In a small winch, the spool drives a screw that lays the line side by side. We need the gear on the spool's shaft. Distances run along the shaft from the rear face of its bearing plate.

- The screw must turn 0.8 times for each turn of the spool.
- Its gear has 45 teeth of module 1, 20° pressure angle, and is 5 mm wide, from 1.5 to 6.5 mm. The shafts are 40.5 mm apart.
- The spool's shaft is 6 mm, with a flat 0.5 mm deep.
- A coupling starts at 14.5 mm.

The screw takes at most 0.07 N m. The spool turns at about 180 rpm, in both directions, for a minute or two per trip. Nobody will oil it. 60 a year.

A ratio of 0.8 against 45 teeth needs 36 teeth, and 36 and 45 of module 1 give the 40.5 mm between shafts. The tooth force is only 0.07 N m / 22.5 mm = 3 N, so acetal is ample and runs dry. For 60 a year the teeth are hobbed; a mould would not pay.

The teeth are 5 mm wide like their mates, and each is 0.15 mm thin, so that the pair doesn't bind when acetal swells or the centres vary.

A hub 7 mm long stands behind the teeth, 12 mm in all, and clears the coupling. An M3 set screw bears on the shaft's flat. Threads in plastic need length, so the hub is 21 mm across, which gives the screw 7.5 mm of wall. The bore is 6.03 mm, with a chamfer to start it on the shaft.

The model, in CadQuery:

```python
"""Spool gear. z = 0 is the teeth's front face, 1.5 mm behind the bearing plate; z runs toward the coupling."""

import math
import cadquery as cq

MODULE = 1
SPOOL_TEETH = 36
BACKLASH = 0.15
GEAR_W = 5
GEAR_HUB = 7
GEAR_HUB_WALL = 7.5
LEAD_IN = 0.4
sin, cos = (lambda a, f=f: f(math.radians(a)) for f in (math.sin, math.cos))


def gear_profile(teeth):
    """Involute teeth of 20 degrees, one of them on x."""
    pitch = MODULE * teeth / 2
    base, tip, root = pitch * cos(20), pitch + MODULE, pitch - 1.25 * MODULE
    involute = lambda r: math.tan(a := math.acos(min(base / r, 1))) - a
    half = lambda r: math.degrees((math.pi * MODULE / 2 - BACKLASH) / (2 * pitch) + involute(pitch) - involute(r))
    spot = lambda r, a: (r * cos(a), r * sin(a))
    step = 360 / teeth
    profile = cq.Workplane("XY").moveTo(*spot(root, -half(root)))
    for k in range(teeth):
        at = k * step
        rise, fall = ([spot(r, at + way * half(r)) for r in (root, pitch, tip)] for way in (-1, 1))
        profile = (
            profile.threePointArc(rise[1], rise[2])
            .lineTo(*fall[2])
            .threePointArc(fall[1], fall[0])
        )
        if k < teeth - 1:
            profile = profile.lineTo(*spot(root, at + step - half(root)))
    return profile.close()


teeth = SPOOL_TEETH
shaft = 6

port = (
    cq.Workplane("YZ", origin=(0, 0, GEAR_W + GEAR_HUB / 2))
    .circle(3 / 2)
    .extrude(shaft + GEAR_HUB_WALL)
)

result = (
    gear_profile(teeth)
    .extrude(GEAR_W)
    .faces(">Z")
    .workplane(origin=(0, 0, GEAR_W))
    .circle(shaft / 2 + GEAR_HUB_WALL)
    .extrude(GEAR_HUB)
    .faces("<Z")
    .workplane(origin=(0, 0, 0))
    .cskHole(shaft + 0.03, shaft + 2 * LEAD_IN, 90)
    .cut(port)
)
```
